The inboard end of a camera pod on an underwater crawler needs a bracket that holds it ahead of the frame's front cross plate. From the pod's axis, the cross plate's front face is 132 mm astern and has holes for two M6 screws, 18 and 50 mm below the axis; the pod's end cap has a boss 110 mm across and 15 long that passes through the bracket, and a 132 mm flange with six M4 screws on a 122 mm circle, the first at 30°. The pod weighs about 2.5 kg, counted four times for hoisting, and 20 brackets a year will work in silty or salt water.

I take the whole pod's load on this bracket: 100 N at 132 mm is 13.2 N m at the root. HDPE doesn't corrode and adds no weight in water, so I rout the ear from 15 mm sheet, which matches the boss's length.

The hole is 110.3 mm and the ear's outer radius 78 mm. This leaves 14.7 mm outside the screw holes. A tongue 62 mm high meets the cross plate. It is weakest at its two dowel holes, 108 mm from the pod's axis, where 10.8 N m on about 7,000 mm³ gives 1.5 MPa.

The joint decides more. The screws are 32 mm apart, so one pulls with 412 N. It ends in a steel cross dowel 24 mm inside the edge, which presses on the plastic with 412 / (10 × 5.4) = 7.6 MPa. A thread cut in HDPE would creep under that. The free edge round the ear is rounded R3 on both faces.

CAD program (FreeCAD, mm):

```python
"""Inner ear, in side view: x runs astern and y up, and the pod's axis is at (-772, 462)."""

import math
import FreeCAD as App
import Part
from FreeCAD import Vector

CLEAR = {2: 2.4, 3: 3.4, 4: 4.5, 5: 5.5, 6: 6.6, 8: 9, 10: 11}
POINT = 0.3  # height of a 118 degree drill point, in diameters
DOWEL_HOLE = 10.2
DOWEL_PAST = 16
WEST = Vector(-1, 0, 0)
UP = Vector(0, 0, 1)
SIDES = (-1, 1)


def polar(r, angle):
    return Vector(r * math.cos(math.radians(angle)), r * math.sin(math.radians(angle)), 0)


def ring_of(diameter, count, start=0):
    return [polar(diameter / 2, start + 360 * k / count) for k in range(count)]


CHEEK_T = 15
CROSS_T = 12
SLOT_PLAY = 0.3
POD_Y = -772
POD_Z = 462
EAR_R = 78
EAR_BACK = [Vector(-703, 535, 0), Vector(-686, 495, 0), Vector(-686, 458, 0)]
EAR_TONGUE = (396, 458)
CROSS_Y = 634
CROSS_SCREW_ZS = (412, 444)
EAR_BLEND = 3
BLEND_LEAD = (6, 14)
BLEND_SHY = 0.02  # the rounding cutter stays off both faces, so that it leaves no step
POD_D = 110
POD_PCD = 122


def fillet_polyline(points, radius):
    """Edges of an open polyline with its inner corners rounded."""
    edges = []
    start = points[0]
    for before, corner, after in zip(points, points[1:], points[2:]):
        back = (before - corner).normalize()
        ahead = (after - corner).normalize()
        half = back.getAngle(ahead) / 2
        first = corner + back * (radius / math.tan(half))
        last = corner + ahead * (radius / math.tan(half))
        middle = corner + (back + ahead).normalize() * (radius / math.sin(half) - radius)
        edges.append(Part.LineSegment(start, first).toShape())
        edges.append(Part.Arc(first, middle, last).toShape())
        start = last
    edges.append(Part.LineSegment(start, points[-1]).toShape())
    return edges


def through(points, d, t):
    """Holes down through a plate that lies from z = 0 to t."""
    return [Part.makeCylinder(d / 2, t + 2, Vector(p.x, p.y, -1)) for p in points]


def dowel_holes(edges, along, m, reach, t):
    """The hole across a sheet that each cross dowel lies in, and its screw's hole from the edge."""
    holes = through([edge + along * reach for edge in edges], DOWEL_HOLE, t)
    d = CLEAR[m]
    depth = reach + DOWEL_PAST
    for edge in edges:
        bore = Part.makeCylinder(d / 2, depth + 1, edge - along, along)
        tip = Part.makeCone(d / 2, 0, POINT * d, edge + along * depth, along)
        holes.append(bore.fuse(tip))
    return holes


def tangent(point, centre, r, side):
    reach = point - centre
    angle = math.degrees(math.atan2(reach.y, reach.x) + side * math.acos(r / reach.Length))
    return centre + polar(r, angle)


def run_out(start, end, side):
    """Where a rounded edge from start leaves the outline, short of end, and a point out in the air."""
    way = (end - start).normalize()
    corner = end - way * (BLEND_LEAD[1] / 2)
    return [corner, corner + UP.cross(way) * (side * BLEND_LEAD[1])]


def round_over(plate, rim, r, t, faces=SIDES):
    """Rounds a plate's edges along rim, which runs clockwise, on its upper (1) and lower (-1) face."""
    first = rim.Edges[0]
    inward = first.tangentAt(first.FirstParameter).cross(UP)
    for face in faces:
        lift = UP * (t if face > 0 else 0)
        path = rim.translated(lift)
        origin = first.valueAt(first.FirstParameter) + lift

        def at(x, y):
            return origin + inward * x + UP * (face * y)

        x, y = r - BLEND_SHY, BLEND_SHY - r
        slant = r * math.sqrt(0.5)
        arc = Part.Arc(at(x - r, y), at(x - slant, y + slant), at(x, y + r)).toShape()
        sides = Part.makePolygon([at(x, y + r), at(x, y + r + 1), at(x - r - 1, y + r + 1), at(x - r - 1, y), at(x - r, y)])
        corner = Part.Wire([arc] + sides.Edges)
        plate = plate.cut(path.makePipeShell([corner], True, False))
    return plate


def ear_rim(below, above):
    """Round an ear, between the corners that its two straight edges run to."""
    centre = Vector(POD_Y, POD_Z, 0)
    chin, brow = tangent(below, centre, EAR_R, -1), tangent(above, centre, EAR_R, 1)
    edges = fillet_polyline(run_out(chin, below, -1)[::-1] + [chin], BLEND_LEAD[0])
    edges.append(Part.Arc(chin, Vector(POD_Y - EAR_R, POD_Z, 0), brow).toShape())
    edges += fillet_polyline([brow] + run_out(brow, above, 1), BLEND_LEAD[0])
    return Part.Wire(edges)


INNER_EAR_RIM = ear_rim(Vector(EAR_BACK[0].x, EAR_TONGUE[0], 0), EAR_BACK[0])
EAR_ROOT = -CROSS_Y - CROSS_T / 2
POD_SCREWS = ring_of(POD_PCD, 6, 30)
EAR_HOLES = through([Vector(POD_Y, POD_Z, 0) + p for p in POD_SCREWS], CLEAR[4], CHEEK_T)
EAR_DOWELS = [Vector(EAR_ROOT, z, CHEEK_T / 2) for z in CROSS_SCREW_ZS]
EAR_EDGE_HOLES = dowel_holes(EAR_DOWELS, WEST, 6, 24, CHEEK_T)


def inner_ear_outline():
    centre, throat = Vector(POD_Y, POD_Z, 0), Vector(EAR_BACK[0].x, EAR_TONGUE[0], 0)
    brow, chin = tangent(EAR_BACK[0], centre, EAR_R, 1), tangent(throat, centre, EAR_R, -1)
    tongue = [Vector(EAR_ROOT, y, 0) for y in EAR_TONGUE]
    edges = fillet_polyline([chin, throat] + tongue + EAR_BACK[::-1] + [brow], 4)
    edges.append(Part.Arc(brow, Vector(POD_Y - EAR_R, POD_Z, 0), chin).toShape())
    return Part.Face(Part.Wire(edges))


ear = inner_ear_outline().extrude(UP * CHEEK_T)
ear = ear.cut(Part.makeCylinder(POD_D / 2 + SLOT_PLAY / 2, CHEEK_T + 2, Vector(POD_Y, POD_Z, -1)))
ear = round_over(ear, INNER_EAR_RIM, EAR_BLEND, CHEEK_T)
for hole in EAR_HOLES + EAR_EDGE_HOLES:
    ear = ear.cut(hole)

result = ear
Part.show(result)
```
